The right arm of a teleoperation master hangs on this part, which turns with the shoulder-swing shaft and carries the shoulder-lift joint. Datum: the crossing of the two axes, x outwards along swing, y to the rear along lift, z up.

- Swing shaft: flange against x = -67, four M3 screws on a 22 circle, a 15 mm spigot 2 long, and a 3 mm pin at radius 16, to the front, standing 4.4 proud.
- Lift shaft: a 27 mm flange with its front face at y = -12.5, four M2 threads at radius 11.3 (42°, 138°, 250° and 290° from x towards z), and a 2 mm dowel 10 above centre.
- The arm's tongue fills y = -8.9 to 20, has a head of radius 18, and swings from hanging to overhead.
- Two rubber buffers need seats inboard of the tongue, above and below the axis.
- A fixed ring of 41.5 bore surrounds the part at x = -64.
- A four-wire lead must be laid in from the rear; a separate cover closes it, held by two M2 screws from the rear at x = -22.3, z = ±6.5.
- Load: 13 N m at the datum about any axis, with the 20 N pull that causes it. 200 a year.

The lead has to go in from behind, so the part can't be a closed tube. I turn it to 40 mm, drawn in to 38 mm at the inner end for more room inside the ring, and mill the rear half away. What joins the two ends is a half tube with a 1.7 mm wall.

Twist decides the alloy. Taken as free to warp, the half tube sees 3 x 13,000 / (60 x 1.7²) = 225 MPa in shear. 6061 would yield; 7075-T6 stands about 290 MPa. The solid ends hold it against warping, which helps.

The inner end is a wall, 5.5 mm thick in its front half and 5 mm in its rear half, tapped for the shaft's screws. At the outer end, a front cheek takes the lift flange in a recess, with 2 mm of metal under each M2 head. The cheek clears the tongue by 0.5 mm. Pockets in both ends save weight, and anodising finishes it.

CAD program (CadQuery, mm):

```python
"""Right stub."""

import math
import cadquery as cq

GAP = 0.5  # between links that move past each other
CLEAR = {2: 2.2, 2.5: 2.8, 3: 3.4, 5: 5.5}
COUNTERBORE = {2: 4.2, 2.5: 5.4, 3: 6.4}
HINGE_SEAT = 3.6
HINGE_FLANGE_D, HINGE_BOLT_R, HINGE_BOLT_ANGLES = 27, 11.3, (70, 110, 222, 318)  # J2 is the lift shaft; the angles run from x towards -z
DOWEL_D = 2
DOWEL_AT = (0, -10)
DOWEL_HOLE_DEEP = 2.3
TWIST_D = 15
TWIST_BOLT_R = 11
TWIST_PIN_D = 3
TWIST_PIN_R = 16
PIN_TAIL = 4.4
STUB_D, STUB_END_D, STUB_IN, STUB_OUT, STUB_TAPER, STUB_EDGE_R = 40, 38.4, 67, 15.3, 22, 3.5
STUB_ROOT_D, STUB_STEP = 38, 62  # it draws in where it enters the fixed ring
STUB_ROOM, STUB_ROOM_R, STUB_ROOM_FILLET, STUB_POCKET, RECESS_LEAD = (61.5, 24.5), 18.3, 4, (16, 3.5), 0.4
STUB_SCREWS = [(22.3, -6.5), (22.3, 6.5)]
END_POCKET, END_POCKET_R = (8, 4), 13.5  # to lighten the stub's end
FORK_R = 18.5
J2_FLANGE = -12.5
BUFFER_BACK = 19.3
BUFFER_IN = 11
BUFFER_R = 3
TONGUE_FRONT = J2_FLANGE + HINGE_SEAT
J2 = cq.Workplane(cq.Plane(origin=(0, J2_FLANGE, 0), xDir=(1, 0, 0), normal=(0, 1, 0)))
FAR = 250


def polar(radius, degrees):
    return radius * math.cos(math.radians(degrees)), radius * math.sin(math.radians(degrees))


HINGE_BOLTS = [polar(HINGE_BOLT_R, a) for a in HINGE_BOLT_ANGLES]
TWIST_BOLTS = [polar(TWIST_BOLT_R, 45 + 90 * k) for k in range(4)]
TWIST_PIN = (-TWIST_PIN_R, 0)
END_POCKETS = [polar(END_POCKET_R, a) for a in (-90, 0, 90)]


def stub_body():
    """The right stub's outer shape."""
    return (
        cq.Workplane("XZ")
        .polyline([
            (-STUB_IN, 0), (STUB_OUT, 0), (STUB_OUT, STUB_END_D / 2),
            (-STUB_TAPER, STUB_D / 2), (-STUB_STEP, STUB_D / 2), (-STUB_IN, STUB_ROOT_D / 2),
        ])
        .close()
        .revolve(360, (0, 0, 0), (1, 0, 0))
        .faces(">X").edges().fillet(STUB_EDGE_R)
    )


STUB_CHEEK = TONGUE_FRONT - GAP


def fork_room():
    """The room that the arm's tongue swings in, with a seat for each buffer."""
    cheek = cq.Workplane("XZ", origin=(0, STUB_CHEEK, 0))
    swing = cheek.circle(FORK_R).extrude(-STUB_D)
    front = cheek.center(STUB_D / 2, 0).rect(STUB_D, 2 * STUB_D).extrude(-STUB_D)
    seats = (
        cq.Workplane("XZ", origin=(0, STUB_CHEEK, 0))
        .pushPoints([(STUB_D / 2 - BUFFER_BACK, way * (BUFFER_IN + STUB_D / 2)) for way in (-1, 1)])
        .rect(STUB_D, STUB_D)
        .extrude(-STUB_D)
        .edges("|Y").fillet(BUFFER_R)
    )
    return swing.union(front).union(seats)


# The swing shaft's frame, on the stub's inner end: z runs away from the stub.
END = cq.Workplane(cq.Plane(origin=(-STUB_IN, 0, 0), xDir=(0, 1, 0), normal=(-1, 0, 0)))


def make_right_stub():
    rear = cq.Workplane("XY").box(FAR, FAR, FAR, centered=(False, False, True)).translate((-STUB_STEP, 0, 0))
    room = (
        cq.Workplane("YZ", origin=(-STUB_ROOM[0], 0, 0))
        .circle(STUB_ROOM_R)
        .extrude(STUB_ROOM[0] - STUB_ROOM[1])
        .edges("%CIRCLE").fillet(STUB_ROOM_FILLET)
    )
    recess, mouth = HINGE_FLANGE_D + 0.1, STUB_CHEEK - J2_FLANGE
    hinge_recess = (
        cq.Workplane("XY", origin=(0, J2_FLANGE, 0))
        .polyline([
            (0, 0), (recess / 2, 0), (recess / 2, mouth - RECESS_LEAD),
            (recess / 2 + RECESS_LEAD, mouth), (0, mouth),
        ])
        .close()
        .revolve(360, (0, 0, 0), (0, 1, 0))
    )
    stub = (
        stub_body()
        .cut(rear)  # open at the rear
        .cut(fork_room())
        .cut(room)
        .cut(hinge_recess)
    )
    stub = (
        stub
        .copyWorkplane(J2).pushPoints([DOWEL_AT]).circle((DOWEL_D + 0.05) / 2).cutBlind(-DOWEL_HOLE_DEEP)
        .copyWorkplane(J2).circle(STUB_POCKET[0] / 2).cutBlind(-STUB_POCKET[1])
        .copyWorkplane(J2).pushPoints(HINGE_BOLTS).circle(CLEAR[2] / 2).cutBlind(-STUB_D)
        .copyWorkplane(J2.workplane(offset=-2)).pushPoints(HINGE_BOLTS).circle(COUNTERBORE[2] / 2).cutBlind(2 - STUB_D)
        .copyWorkplane(cq.Workplane("XZ")).pushPoints([(-x, z) for x, z in STUB_SCREWS]).circle(1).cutBlind(5)
    )
    through = STUB_ROOM[0] - STUB_IN - 1
    return (
        stub
        .copyWorkplane(END).circle((TWIST_D + 0.1) / 2).cutBlind(through)
        .copyWorkplane(END).pushPoints(TWIST_BOLTS).circle(3 / 2).cutBlind(through)
        .copyWorkplane(END).pushPoints(END_POCKETS).circle(END_POCKET[0] / 2).cutBlind(-END_POCKET[1])
        .copyWorkplane(END).pushPoints([TWIST_PIN]).circle((TWIST_PIN_D + 0.1) / 2).cutBlind(-PIN_TAIL - 0.1)
    )


result = make_right_stub()
```
